Rear end of a servo motor: closes the stator, guides a bearing, carries encoder and housing. Datum: stator joint face, z rearward, angles from x.

- Stator: 52.43 bore, 2 deep; M3 screws, radius 29, 32° and every 90°; 3.5 pin, 3 proud, at 58°.
- Winding: 48.5 across, to z 9; 5 x 14 plug header passes through at x −19.9.
- Bearing: 26 across, z 23 to 31, sliding; 1.7 mm spring pack behind, 40 N; 25.5 x 1.5 O-ring against creep.
- Shaft: 10 mm; loose 1 mm leads mustn't touch it.
- Housing: 58 square, 51.6 inside, from z 18; gasket squeezed to 0.8; M3 screws on a 48 square; 3 mm dowels, radius 27, 45° and 225°.
- Encoder: z 41; M2.5 screws, radius 25.2, 148° and 328°.
- Sensor leads: radius 20.7, 289°.
- M3 earth screw: x 21, z 22.
- 21 N radial; 6,000 yearly.

With so many seats at different heights, milling from solid would waste most of the block. I die-cast the shield in A380 with machining stock on the fits. The 52.4 mm spigot and the bearing seat are turned in one chucking, so they share an axis.

A 3 mm floor parts the winding from the encoder, with windows for header and sensor leads. The bearing hub rises from it. Its 26.01 mm seat lets the outer ring slide, and ends at z 32.7 for the spring pack. The O-ring's groove is 28.4 mm across and squeezes the 1.5 mm cord to 1.2.

Behind the hub a collar, 22 mm across, runs on to z 40.2. Only 0.8 mm stays open before the encoder, so no lead reaches the shaft.

Four tongues centre the housing from inside. Pads 0.8 mm high round its screws stop the gasket's squeeze. Two ribbed posts carry the encoder's screws, and a boss takes the earth screw.

The model, in CadQuery:

```python
"""Rear shield, with its origin in the stator joint face.

A name that ends in _AT is a distance behind the motor's front flange face, 59 ahead of the joint: take off REAR_AT to get z.
"""

import math
import cadquery as cq

FRONT_L = 17.5
RIB_T = 2.5
TIE_CIRCLE = 58
TIE_ANGLE = 32
SPIGOT_D, SPIGOT_H, ROOM_D = 52.4, 1.6, 50  # centres each shield in the stack; room for the winding heads
CORE_PIN_D, CORE_PIN_DEEP = 3.4, 9  # cored holes that thin the metal toward the corners
STOCK = 0.5  # machining stock on the castings
DRAFT_OUT, DRAFT_IN = 1.5, 3
LEAD_IN = 0.3
BEARING_D = 26
BEARING_W = 8
BEARING_SEAT_D = BEARING_D + 0.01
REAR_BEARING_AT = 82
SHIM_T = 0.3
WAVE_H = 1.4
CREEP_GROOVE_D = 28.4
CREEP_GROOVE_W = 2
STACK_L = 41.5
REAR_AT = FRONT_L + STACK_L
STACK_PIN_D = 3.5
STACK_PIN_OUT = 3
WAY_ANGLE = 289
HEADER_X = -19.9
HEADER_T = 5
HEADER_W = 14
HEADER_R = 1.7
BODY_W, BODY_CHAMFER = 58, 3
REAR_L, REAR_PARTING, CONE_D, CONE_ANGLE = 17.2, 16.4, 66.6, 40
REAR_FLOOR, REAR_HUB_D, REAR_HUB_HOLE, REAR_HUB_WALL = 14.2, 32, 17, 2.6
SPRING_SEAT = REAR_BEARING_AT + BEARING_W + WAVE_H + SHIM_T - REAR_AT
CREEP_RING_AT = REAR_BEARING_AT + BEARING_W / 2
GUARD_D, GUARD_GAP = 22, 0.8  # a collar shuts the turning shaft in up to the encoder; no lead passes its gap
PIN_HOLE_D, PIN_HOLE_DEEP = STACK_PIN_D + 0.1, STACK_PIN_OUT + 1
TIE_TAP_DEEP, TIE_DRILL_DEEP, CASE_TAP_DEEP, CASE_DRILL_DEEP = 10, 12, 8, 10
TAP_LEAD_D, TAP_LEAD_DEEP = 2.5, 7.5  # cored leads of the tapped holes
LIP_L, LIP_T, LIP_H, LIP_PLAY = 16, 1.6, 3, 0.25  # centre the housing
CORNER_PIN_R, CORNER_PIN_D, CORNER_PIN_DEEP = 27.4, 3.8, 11
POST_R, POST_ANGLE, POST_D, POST_TAP_DEEP, POST_DRILL_DEEP = 25.2, 148, 5.6, 7, 8.5  # carry the encoder's spring
POST_RIB_TOP = 26  # the phase leads pass over it, between hub and post
DOWEL_R = 27
DOWEL_D = 3
DOWEL_IN = 8
DOWEL_PRESS = 0.02
DOWEL_DRILL = 2.8
DOWEL_CORE = 2.8
EARTH_R, EARTH_D, EARTH_TOP = 21, 6.5, 22
WINDOW_R, WINDOW_W, WINDOW_ARC = 20.7, 4.4, 16  # way of the thermistor leads and their plug
HEADER_PLAY = 0.3  # in the phase connector's window
INSIDE_W = 51.6
CASE_PITCH = 48
GASKET_GAP = 0.8
PAD_D = 6  # bare pads round the screws stop the squeeze and earth housing and cover
ENCODER_AT = 100


def tan(degrees):
    return math.tan(math.radians(degrees))


def polar(radius, degrees):
    return radius * math.cos(math.radians(degrees)), radius * math.sin(math.radians(degrees))


def square(pitch):
    return [(x * pitch / 2, y * pitch / 2) for x, y in ((1, 1), (-1, 1), (-1, -1), (1, -1))]


TIE_HOLES = [polar(TIE_CIRCLE / 2, TIE_ANGLE + 90 * k) for k in range(4)]
SPARE_LOBES = [(y, x) for x, y in TIE_HOLES]
PIN_HOLES = [SPARE_LOBES[3], SPARE_LOBES[0]]  # the stator's two pins; only the second, at 58 degrees, stands proud and enters the shield
DOWELS = [polar(DOWEL_R, 45 + 180 * k) for k in range(2)]
POSTS = [polar(POST_R, POST_ANGLE + 180 * k) for k in range(2)]


def turned(points, rounds=(), radius=1):
    """A solid turned about the axis from (radius, z) points; rounds lists the corners that are filleted."""
    section = cq.Sketch().polygon([*points, points[0]])
    for k in rounds:
        section = section.vertices(cq.selectors.NearestToPointSelector((*points[k], 0))).fillet(radius).reset()
    return cq.Workplane("XZ").placeSketch(section).revolve(360, (0, 0, 0), (0, 1, 0))


def placed(tool, points):
    """Copies of a solid at the points."""
    shape = tool.val()
    return cq.Workplane("XY").pushPoints(points).eachpoint(lambda loc: shape.moved(loc), True)


def cones(points, z, radius, end_radius, length, way=1):
    """Cones that start with radius at z."""
    cone = cq.Solid.makeCone(radius, end_radius, length, cq.Vector(0, 0, z), cq.Vector(0, 0, way))
    return placed(cq.Workplane(obj=cone), points)


def drafted(points, d, length, z, way=1):
    """Round pads or cored holes that narrow from the face at z."""
    return cones(points, z, d / 2, d / 2 - length * tan(DRAFT_IN), length, way)


def tapped(d, pitch, deep, drill_deep, z, way=1):
    """A blind tapped hole as a solid: thread, core hole and drill point."""
    core = (d - pitch) / 2
    return turned([(0, z), (d / 2, z), (d / 2, z + way * deep), (core, z + way * deep),
                   (core, z + way * drill_deep), (0, z + way * (drill_deep + core * tan(20)))])


def rounded(length, width, radius):
    return cq.Sketch().rect(length, width).vertices().fillet(radius).reset()


def body_outline():
    """The chamfered square of rear shield, housing and cover."""
    return cq.Sketch().rect(BODY_W, BODY_W).vertices().chamfer(BODY_CHAMFER).reset().vertices().fillet(1).reset()


def window_outline(width, z):
    inner, outer = WINDOW_R - width / 2, WINDOW_R + width / 2
    start, end = WAY_ANGLE - WINDOW_ARC / 2, WAY_ANGLE + WINDOW_ARC / 2
    return (
        cq.Workplane("XY", origin=(0, 0, z))
        .moveTo(*polar(outer, start))
        .threePointArc(polar(outer, WAY_ANGLE), polar(outer, end))
        .tangentArcPoint(polar(inner, end), relative=False)
        .threePointArc(polar(inner, WAY_ANGLE), polar(inner, start))
        .tangentArcPoint(polar(outer, start), relative=False)
        .close()
        .val()
    )


def header_outline(grow=0):
    return rounded(HEADER_T + 2 * grow, HEADER_W + 2 * grow, HEADER_R + grow)


def spigot_cut(face, way):
    """What the lathe takes off a shield toward the stack: joint face, spigot and its lead-in."""
    r, end = SPIGOT_D / 2, face + way * SPIGOT_H
    return turned([(BODY_W, face), (r, face), (r, end - way * LEAD_IN), (r - LEAD_IN, end), (ROOM_D / 2 - 1, end), (ROOM_D / 2 - 1, end + way), (BODY_W, end + way)])


def rear_shield_casting():
    """The rear shield as it leaves the die, which parts just ahead of the housing."""
    front, room, seat = -SPIGOT_H - STOCK, ROOM_D / 2, BEARING_D / 2 - STOCK + 0.2
    hub_top, post_top, shoulder = SPRING_SEAT + REAR_HUB_WALL, ENCODER_AT - REAR_AT + STOCK, SPRING_SEAT - STOCK
    guard_top = ENCODER_AT - GUARD_GAP - REAR_AT
    hub_foot = REAR_HUB_D / 2 + (hub_top - REAR_L) * tan(DRAFT_OUT)
    parting = cq.Workplane("XY", origin=(0, 0, REAR_PARTING))
    casting = parting.placeSketch(body_outline()).extrude(-REAR_PARTING - STOCK, taper=1.2)
    casting = casting.union(
        cq.Workplane("XY", origin=(0, 0, REAR_PARTING)).placeSketch(body_outline()).extrude(REAR_L - REAR_PARTING, taper=DRAFT_IN)
    )
    casting = casting.cut(turned([(CONE_D / 2 - STOCK * tan(CONE_ANGLE), -STOCK), (BODY_W, -STOCK), (BODY_W, (BODY_W - CONE_D / 2) / tan(CONE_ANGLE))]))
    casting = casting.union(cones([(0, 0)], -STOCK, SPIGOT_D / 2 + STOCK, SPIGOT_D / 2 + STOCK - 0.1, SPIGOT_H, -1))

    # bearing hub with its guard, encoder posts with their ribs, earth boss, tongues and pads
    casting = casting.union(
        turned([(0, REAR_FLOOR), (hub_foot + 1.5, REAR_FLOOR), (hub_foot + 1.5, REAR_L), (hub_foot, REAR_L), (REAR_HUB_D / 2, hub_top),
                (GUARD_D / 2 + 0.2, hub_top), (GUARD_D / 2, guard_top), (0, guard_top)], (3, 4, 5))
    )
    casting = casting.union(cones(POSTS, REAR_L, POST_D / 2 + (post_top - REAR_L) * tan(DRAFT_OUT), POST_D / 2, post_top - REAR_L))
    casting = casting.union(
        cq.Workplane("XY", origin=(0, 0, REAR_L))
        .transformed(rotate=(0, 0, POST_ANGLE))
        .rect(2 * POST_R, RIB_T + 0.6)
        .extrude(POST_RIB_TOP - REAR_L, taper=DRAFT_OUT + 0.5)
    )
    casting = casting.union(cones([(EARTH_R, 0)], REAR_L, EARTH_D / 2 + 0.2, EARTH_D / 2, EARTH_TOP + STOCK - REAR_L))
    tongue = (
        cq.Workplane("XY", origin=(INSIDE_W / 2 - LIP_PLAY - LIP_T / 2, 0, REAR_L))
        .placeSketch(rounded(LIP_T, LIP_L, 0.5))
        .extrude(LIP_H, taper=DRAFT_IN)
    )
    for k in range(4):
        casting = casting.union(tongue.rotate((0, 0, 0), (0, 0, 1), 90 * k))
    casting = casting.union(drafted(square(CASE_PITCH), PAD_D, GASKET_GAP, REAR_L))

    # room for the winding head, cored bearing seat and shaft hole
    casting = casting.cut(
        turned([(0, front), (room, front), (room - (REAR_FLOOR - front) * tan(DRAFT_IN), REAR_FLOOR), (seat, REAR_FLOOR),
                (seat - (shoulder - REAR_FLOOR) * tan(2), shoulder), (REAR_HUB_HOLE / 2, shoulder), (REAR_HUB_HOLE / 2 + 0.5, guard_top), (0, guard_top)], (2, 4), 0.8)
    )
    window = cq.Solid.makeLoft([window_outline(WINDOW_W - 0.4, REAR_FLOOR), window_outline(WINDOW_W, REAR_L)], True)
    casting = casting.cut(cq.Workplane(obj=window))
    casting = casting.cut(
        cq.Workplane("XY", origin=(HEADER_X, 0, REAR_FLOOR))
        .placeSketch(header_outline(HEADER_PLAY), header_outline(HEADER_PLAY + 0.3).moved(cq.Location((0, 0, REAR_L + 1 - REAR_FLOOR))))
        .loft(ruled=True)
    )
    return (
        casting.cut(drafted(SPARE_LOBES, CORE_PIN_D, CORE_PIN_DEEP, -STOCK))
        .cut(drafted(TIE_HOLES, TAP_LEAD_D, TAP_LEAD_DEEP, -STOCK))
        .cut(drafted(square(CASE_PITCH), TAP_LEAD_D, TAP_LEAD_DEEP, REAR_L + GASKET_GAP, -1))
        .cut(drafted([polar(CORNER_PIN_R, 135 + 180 * k) for k in range(2)], CORNER_PIN_D, CORNER_PIN_DEEP, REAR_L, -1))
        .cut(drafted(DOWELS, DOWEL_CORE, CORNER_PIN_DEEP, REAR_L, -1))
    )


casting, seat, post_top = rear_shield_casting(), BEARING_SEAT_D / 2, ENCODER_AT - REAR_AT
tie_hole = tapped(3, 0.5, TIE_TAP_DEEP, TIE_DRILL_DEEP, 0)
case_hole = tapped(3, 0.5, CASE_TAP_DEEP, CASE_DRILL_DEEP, REAR_L + GASKET_GAP, -1)
post_hole = tapped(2.5, 0.45, POST_TAP_DEEP, POST_DRILL_DEEP, post_top, -1)
dowel_hole = tapped(DOWEL_D - DOWEL_PRESS, DOWEL_D - DOWEL_PRESS - DOWEL_DRILL, DOWEL_IN, DOWEL_IN + 1, REAR_L, -1)
pin_hole = turned([(0, 0), (PIN_HOLE_D / 2, 0), (PIN_HOLE_D / 2, PIN_HOLE_DEEP), (0, PIN_HOLE_DEEP + PIN_HOLE_D / 2 * tan(20))])

shield = casting.cut(spigot_cut(0, -1))
shield = shield.cut(cq.Workplane("XY", origin=(0, 0, CREEP_RING_AT - REAR_AT)).circle(CREEP_GROOVE_D / 2).extrude(CREEP_GROOVE_W / 2, both=True))
shield = shield.cut(placed(pin_hole, [PIN_HOLES[1]]))
shield = shield.cut(placed(dowel_hole, DOWELS))
shield = shield.cut(cones(DOWELS, REAR_L, DOWEL_D / 2 + LEAD_IN, DOWEL_D / 2 - 0.1, LEAD_IN + 0.1, -1))
shield = shield.cut(turned([(0, REAR_FLOOR), (seat + 0.5, REAR_FLOOR), (seat, REAR_FLOOR + 0.5), (seat, SPRING_SEAT), (0, SPRING_SEAT)]))
# spot faces
shield = shield.cut(cq.Workplane("XY", origin=(0, 0, post_top)).pushPoints(POSTS).circle(8 / 2).extrude(2 * STOCK))
shield = shield.cut(cq.Workplane("XY", origin=(EARTH_R, 0, EARTH_TOP)).circle(8 / 2).extrude(2 * STOCK))
shield = shield.cut(placed(tie_hole, TIE_HOLES))
shield = shield.cut(placed(case_hole, square(CASE_PITCH)))
shield = shield.cut(placed(post_hole, POSTS))
shield = shield.cut(cq.Workplane("XY", origin=(EARTH_R, 0, REAR_FLOOR)).circle(3 / 2).extrude(EARTH_TOP - REAR_FLOOR))  # M3

result = shield
```
